This is the front of a desk amplifier's case, seen and touched daily in heated rooms. 300 a year. Sizes run from the wall's centre, outer face and lower edge.

- The case is 200 mm wide and 62 mm high. The side walls end in 45° faces. Two 6 × 25 mm dowels cross each corner squarely, 15 mm in from both outer faces, 18 and 44 mm up.
- Steel plates, 2 mm thick, lie flush above and below, with their edges 9.3 mm in. Screws, 2.5 × 14 mm, hold the upper one at ±43.5 mm, 13 mm in.
- The control axis is 28 mm up. A steel control panel, 135.5 mm wide, reaches 14 mm above and 16.5 mm below it. Its face sits 5.5 mm in.
- The panel's ears bear 20 mm in, with the same screws at ±75.5 mm.
- Through the wall pass an 18 mm sleeve round the switch at -52, an 18 mm plug handle at -10.5 and a turning 33 mm knob at +43.
- A 100 N push on the headphone plug or the knob pulls up to 78 N on one ear.

The wall must look like furniture, yet let short-necked controls through. I saw it from planed mahogany strip, with the grain along its length so that the 200 mm hardly changes with humidity.

A routed pocket, 137.5 × 34 mm, leaves a 5.5 mm lip in front of the control panel. It clears the panel by 1 mm at each side, 0.5 mm below and 3 mm above. Its 5.5 mm corner radius suits a router bit.

The bores are 18.6, 21 and 37 mm, which leaves 0.3 mm round the sleeve, 1.5 mm round the plug handle and 2 mm round the knob.

Pilot holes for the top screws are 13 mm deep and stop 2 mm above the pocket. The dowel holes, also 13 mm deep, leave 3.7 mm of wood to the outer face. Rebates 2 mm deep start 9 mm in, so the plates lie flush with 0.3 mm of play. The upper outer edge is rounded to 6 mm.

CAD program (FreeCAD, mm):

```python
"""Front wall."""

import FreeCAD as App
import Part
from FreeCAD import Vector

WIDTH = 200
HEIGHT = 62
RIM, EDGE_R = 9, 6
WALL = 20
DOWEL_D, DOWEL_L, DOWEL_INSET, DOWEL_Z = 6, 25, 15, (18, 44)  # two across each mitre
PLATE_T = 2
SCREW_INSET = 13
END_SCREWS = (-43.5, 43.5)
PILOT_D = 1.8
PILOT_L = 13
AXIS_Z = 28
BUTTON_X, JACK_X, KNOB_X = -52, -10.5, 43
BUTTON_BORE, JACK_BORE, KNOB_BORE, LIP = 18.6, 21, 37, 5.5
POCKET_W, POCKET_H, POCKET_R = 137.5, 34, 5.5  # in the wall's back, behind the lip
EAR_SCREW = 75.5


def wall_holes(length, top, inside):
    """Dowel and pilot holes as (mouth, direction, diameter, depth)."""
    return ([(Vector(s * (length / 2 - DOWEL_INSET), DOWEL_INSET, z), Vector(-s, -1, 0), DOWEL_D, DOWEL_L / 2 + 0.5) for s in (-1, 1) for z in DOWEL_Z]
            + [(Vector(x, SCREW_INSET, HEIGHT - PLATE_T), Vector(0, 0, -1), PILOT_D, PILOT_L) for x in top]
            + [(Vector(x, WALL, z), Vector(0, -1, 0), PILOT_D, PILOT_L) for x, z in inside])


FRONT_DRILLING = wall_holes(WIDTH, END_SCREWS, inside=[(s * EAR_SCREW, AXIS_Z) for s in (-1, 1)])


def prism(points, direction):
    return Part.Face(Part.makePolygon(points + points[:1])).extrude(direction)


def mitred_wall(length, drilling):
    plan = prism(
        [Vector(x, y, 0) for x, y in [(-length / 2, 0), (length / 2, 0), (length / 2 - WALL, WALL), (WALL - length / 2, WALL)]],
        Vector(0, 0, HEIGHT),
    )
    section = [(0, 0), (RIM, 0), (RIM, PLATE_T), (WALL, PLATE_T), (WALL, HEIGHT - PLATE_T), (RIM, HEIGHT - PLATE_T), (RIM, HEIGHT), (0, HEIGHT)]
    wall = prism([Vector(-length / 2, y, z) for y, z in section], Vector(length, 0, 0))
    top_front = [e for e in wall.Edges if e.CenterOfMass.isEqual(Vector(0, 0, HEIGHT), 1e-4)]
    wall = wall.makeFillet(EDGE_R, top_front).common(plan)
    for mouth, way, d, depth in drilling:
        wall = wall.cut(Part.makeCylinder(d / 2, depth, mouth, way))
    return wall


pocket = Part.makeBox(POCKET_W, WALL - LIP, POCKET_H, Vector(-POCKET_W / 2, LIP, AXIS_Z - POCKET_H / 2))
pocket = pocket.makeFillet(POCKET_R, [e for e in pocket.Edges if abs(e.tangentAt(e.FirstParameter).y) > 0.9])
wall = mitred_wall(WIDTH, FRONT_DRILLING).cut(pocket)
for x, d in ((BUTTON_X, BUTTON_BORE), (JACK_X, JACK_BORE), (KNOB_X, KNOB_BORE)):
    wall = wall.cut(Part.makeCylinder(d / 2, LIP, Vector(x, 0, AXIS_Z), Vector(0, 1, 0)))

result = wall.removeSplitter()
Part.show(result)
```
